A pool cleaner runs on two toothed rubber tracks, each carried at the rear by one of these wheels. The right one is driven from inside by a pinion; the left one idles. Distances run outward from the track's inner edge.

- Axle: 8 mm, fixed, 55.2 mm above the floor. Its boss ends at 11.7; its head begins at 28.3.
- Track: 38 wide, band 2.2 thick with 3 mm lugs outside. Inner teeth are pitched at 5.1 on the band's middle, 2.2 high, 2.5 wide at the base and 1.5 at the tip, and lie from 5 to 33.
- Pinion: 15 teeth, module 1.25, 20°, shifted by +0.3 module, from 0 to 12.5, its axis 33.1 above the axle. Its screw reaches 15.6.
- Cap: a skirt of 89.5 mm with a 90.4 mm snap bead at 31.5; it seats at 36.
- Chassis parts come within 0.5 mm of the datum.
- Torque 2 N m, 3.9 at peak, at 40 rpm, under pool water.
- 60,000 a year.

The axle's height less the track leaves a radius of 50.0 mm, and the band's pitch line then takes 63 teeth. The pinion's centre distance asks for an inner ring of 68 teeth. Both sets are moulded in one acetal piece, which runs wet on steel without grease. About 2.5 mm of rim remains between them.

At 3.9 N m the ring's teeth carry 3.9 / 0.0425 = 92 N. Over 12.5 mm of face, with a form factor of 0.5, that is 12 MPa.

The web starts at 17 mm, clear of the pinion's screw. The hub runs from 12 to 28 mm, which leaves 0.6 mm of end play. Its 8.2 mm bore has no draft, so the wheel doesn't rock. A flange at 33.5 mm closes the tooth gaps and keeps the track from walking off. Six spokes stiffen the web, six 9 mm holes let water through, and a groove takes the cap's bead. The same wheel serves on the left, where the ring stays idle.

The model, in CadQuery:

```python
"""Rear wheel."""

import math
import cadquery as cq

WALL = 2.4
DRAFT = 0.7
SLOPE = math.tan(math.radians(DRAFT))
PLAY = 0.3
TOOTH_PITCH = 5.1
REAR_TEETH = 63
TOOTH_H = 2.2
TOOTH_BASE = 2.5
TOOTH_TIP = 1.5
BAND_T = 2.2
PITCH_LINE = BAND_T / 2
REAR_R = REAR_TEETH * TOOTH_PITCH / math.tau - PITCH_LINE
WHEEL_W, FLANGE_T, RIM_T, WEB_Z, HUB_END, SPOKES = 36, 2.5, 5.4, 17, 28, 6
CAP_BEAD_Z = 31.5
CAP_BEAD = 0.45
AXLE_D = 8
REAR_HUB_Z = 12
WHEEL_BORE = AXLE_D + 0.2
MODULE = 1.25
RING_TEETH = 68
BACKLASH = 0.2
SHIFT = 0.3 * MODULE  # profile shift of pinion and ring, for a contact ratio of 1.6


def post(diameter, z0, z1):
    """An upright pin of that diameter at z0, which narrows toward z1 by its draft."""
    length = abs(z1 - z0)
    return cq.Workplane(
        obj=cq.Solid.makeCone(
            diameter / 2, diameter / 2 - length * SLOPE, length, cq.Vector(0, 0, z0), cq.Vector(0, 0, z1 - z0)
        )
    )


def turned(corners):
    """A profile (radius, z) revolved about the upright axis."""
    return cq.Workplane("XZ").polyline(corners).close().revolve(360, (0, 0, 0), (0, 1, 0))


def polar(radius, angle):
    return (radius * math.cos(angle), radius * math.sin(angle))


def gear_outline(plane, teeth, root, tip, fat):
    """Shifted involute teeth of 20 degrees; fat is added to each flank at the pitch circle."""
    pitch, root, tip, fat = MODULE * teeth / 2, root + SHIFT, tip + SHIFT, fat + SHIFT * math.tan(math.radians(20))
    base = pitch * math.cos(math.radians(20))

    def involute(r):
        return math.tan(math.acos(base / r)) - math.acos(base / r)

    def half(r):
        return math.pi / 2 / teeth + fat / pitch + involute(pitch) - involute(r)

    for k in range(teeth):
        middle = math.tau * k / teeth
        up, down = (
            [polar(r, middle + side * half(r)) for r in (root, (root + tip) / 2, tip)] for side in (-1, 1)
        )
        plane = plane.lineTo(*up[0]) if k else plane.moveTo(*up[0])
        plane = plane.threePointArc(up[1], up[2]).lineTo(*down[2]).threePointArc(down[1], down[0])
    return plane.close()


def wheel_teeth(radius, teeth, shrink):
    corners = []
    for k in range(teeth):
        for r, side, gap in (
            (radius - 0.02, -1, TOOTH_BASE + 0.5),
            (radius - TOOTH_H - PLAY, -1, TOOTH_TIP + 0.4),
            (radius - TOOTH_H - PLAY, 1, TOOTH_TIP + 0.4),
            (radius - 0.02, 1, TOOTH_BASE + 0.5),
        ):
            corners.append(polar(r - shrink, math.tau * k / teeth + side * (gap / 2 + 0.8 * shrink) / r))
    return corners


def wheel_blank(radius, teeth, hub_d):
    """Toothed rim, flange, web and spokes, with the groove that the cap snaps into."""
    flange_z, bore = WHEEL_W - FLANGE_T, radius - RIM_T
    seat = bore + (CAP_BEAD_Z - WEB_Z) * SLOPE

    rim = (
        cq.Workplane("XY")
        .polyline(wheel_teeth(radius, teeth, flange_z * SLOPE)).close()
        .workplane(offset=flange_z)
        .polyline(wheel_teeth(radius, teeth, 0)).close()
        .loft(ruled=True)
    )
    flange = (
        turned([(0, flange_z), (radius - 0.4, flange_z), (radius - 0.5, WHEEL_W), (0, WHEEL_W)])
        .edges("%CIRCLE").edges(">Z").fillet(0.8)
    )
    cavity = (
        turned([
            (0, WEB_Z + WALL), (bore, WEB_Z + WALL), (seat, CAP_BEAD_Z - 1.4), (seat + CAP_BEAD, CAP_BEAD_Z),
            (seat, CAP_BEAD_Z + 0.9), (seat + 0.06, WHEEL_W - 0.6), (seat + 0.7, WHEEL_W + 0.1), (0, WHEEL_W + 0.1),
        ])
        .edges("%CIRCLE").edges("<Z").fillet(1)
    )
    wheel = rim.union(flange).cut(cavity).union(post(hub_d + 0.4, WEB_Z + 1, HUB_END))

    inner, outer = hub_d / 2 - 1, bore + 1
    height = HUB_END - 2 - (WEB_Z + 1)
    narrowing = 2 * height * SLOPE
    spoke = (
        cq.Workplane("XY", origin=((inner + outer) / 2, 0, WEB_Z + 1))
        .rect(outer - inner, 1.8)
        .workplane(offset=height)
        .rect(outer - inner - narrowing, 1.8 - narrowing)
        .loft(ruled=True)
    )
    for k in range(SPOKES):
        wheel = wheel.union(spoke.rotate((0, 0, 0), (0, 0, 1), 360 * k / SPOKES))

    # the wheel floods and drains
    drains = (
        cq.Workplane("XY", origin=(0, 0, WEB_Z - 1))
        .polarArray(0.66 * radius, 180 / SPOKES, 360, SPOKES)
        .circle(9 / 2)
        .extrude(WALL + 1.5)
    )
    return wheel.cut(drains)


pitch, hub_d, shrink = MODULE * RING_TEETH / 2, AXLE_D + 2 * WALL + PLAY, WEB_Z * SLOPE

ring = cq.Workplane("XY", origin=(0, 0, -0.01))
ring = gear_outline(
    ring, RING_TEETH, pitch - MODULE + shrink, pitch + 1.25 * MODULE + shrink, BACKLASH / 2 + 1.1 * shrink
)
ring = gear_outline(
    ring.workplane(offset=WEB_Z + 0.01), RING_TEETH, pitch - MODULE, pitch + 1.25 * MODULE, BACKLASH / 2
)
ring = ring.loft(ruled=True)

axle_bore = turned([
    (0, REAR_HUB_Z), (4.6, REAR_HUB_Z), (WHEEL_BORE / 2, REAR_HUB_Z + 0.5),
    (WHEEL_BORE / 2, HUB_END - 0.5), (4.6, HUB_END), (0, HUB_END),
])

result = (
    wheel_blank(REAR_R, REAR_TEETH, hub_d)
    .cut(ring)
    .union(post(hub_d + 0.2, WEB_Z + 0.5, REAR_HUB_Z))
    .cut(axle_bore)
)
```
